Below its coils a transformer needs open room for cables, so core and coils, about 600 kg, stand on two stands, and this is the upright of each; 800 are needed a year. It joins a sole plate, 370 mm across the unit and 70 mm along it, to the underside of a head plate 330 mm higher, which runs from 35 mm outside the sole's middle to 135 mm inside it and is loaded mostly on the inner side, with 600 × 9.81 × 2 / 2 = 5.9 kN in a handling shock. Gussets of 5 mm plate, welded to the upright, brace both joints: one in the middle of each flank rises 100 mm from the sole, and two on the inner face reach 56 mm down from the head. An M8 bolt for an earth strap enters from one flank, over the sole's middle and 162 mm above it, and at one end of the unit a 4 in conduit arrives 139 mm to one side of the post's middle, where its bushing needs 75 mm free around the axis.

The upright must resist bending more than crushing, because the head's load lies to one side of it. A channel, laser-cut from 5 mm S235, bent twice and powder-coated with its stand, gives depth in both directions and flat faces for welding.

- **Section 120 × 56 mm.** Its area is 120 × 5 + 2 × 51 × 5 = 1110 mm², so direct stress is only 5900 / 1110 = 5.3 MPa. The rest is in hand for the off-centre load and for sway.
- **No wider than 120 mm.** The flank then stays 139 - 60 = 79 mm from the conduit's axis, enough for its bushing.
- **56 mm deep.** It stands within the 70 mm sole with 7 mm at front and back for the weld.
- **Square ends, 330 mm apart.** Both plates are simply welded on.
- **One 9 mm hole, in one flange.** It takes the earth strap's bolt, and the channel's open side gives access to the nut. A coat under the strap could break the earth path of core and coils, so a spot 30 mm across, round the hole on the flange's outer face, is masked from powder and varnish, and the strap is bolted to bare steel.

The model, in build123d:

```python
"""Stand post. y = 0 is the web's back, 28 mm inside the sole's middle, and the channel opens outward, toward +y; z = 0 is the sole's top."""

from collections import namedtuple
from build123d import *

SHEET = 2
PLATE = 5
THICK_PLATE = 10
FOOT_HEIGHT = 76
CORE_Z = 440
POST_WIDTH, POST_FLANGE = 120, 56  # narrow enough for the bushing of the 4 in conduit
PAD_THICK = 12
PAD_Y = 475
FLOOR_Z = FOOT_HEIGHT + SHEET
SOLE_Z = FLOOR_Z + PAD_THICK
POST_Y, POST_Z = PAD_Y - POST_FLANGE / 2, SOLE_Z + THICK_PLATE
HEAD_Z = CORE_Z - THICK_PLATE
STRAP_POST_Z = 262
Metric = namedtuple("Metric", "pitch flats head nut clear washer wide conical")
METRIC = {
    8: Metric(1.25, 13, 5.3, 6.8, 9, (8.4, 16, 1.6), (8.4, 24, 2), (8.4, 18, 2)),
    10: Metric(1.5, 16, 6.4, 8.4, 11, (10.5, 20, 2), (10.5, 30, 2.5), (10.5, 23, 2.5)),
    12: Metric(1.75, 18, 7.5, 10.8, 13.5, (13, 24, 2.5), (13, 37, 3), (13, 29, 3)),
}


def folded(plane, points, thickness, radius):
    """Section of a bent sheet, from the corners of its middle line and its inside radius."""
    with BuildSketch(plane) as section:
        with BuildLine():
            FilletPolyline(*points, radius=radius + thickness / 2)
        trace(line_width=thickness)
    return section.sketch


half, mid = (POST_WIDTH - PLATE) / 2, PLATE / 2
with BuildPart() as part:
    section = folded(Plane.XY, [(-half, POST_FLANGE), (-half, mid), (half, mid), (half, POST_FLANGE)], PLATE, PLATE)
    extrude(section, amount=HEAD_Z - POST_Z, dir=(0, 0, 1))
    with BuildSketch(Plane.YZ):  # earth strap, on a spot 30 across that is masked from powder and varnish
        with Locations((PAD_Y - POST_Y, STRAP_POST_Z - POST_Z)):
            Circle(METRIC[8].clear / 2)
    extrude(amount=-POST_WIDTH, mode=Mode.SUBTRACT)

result = part.part
```
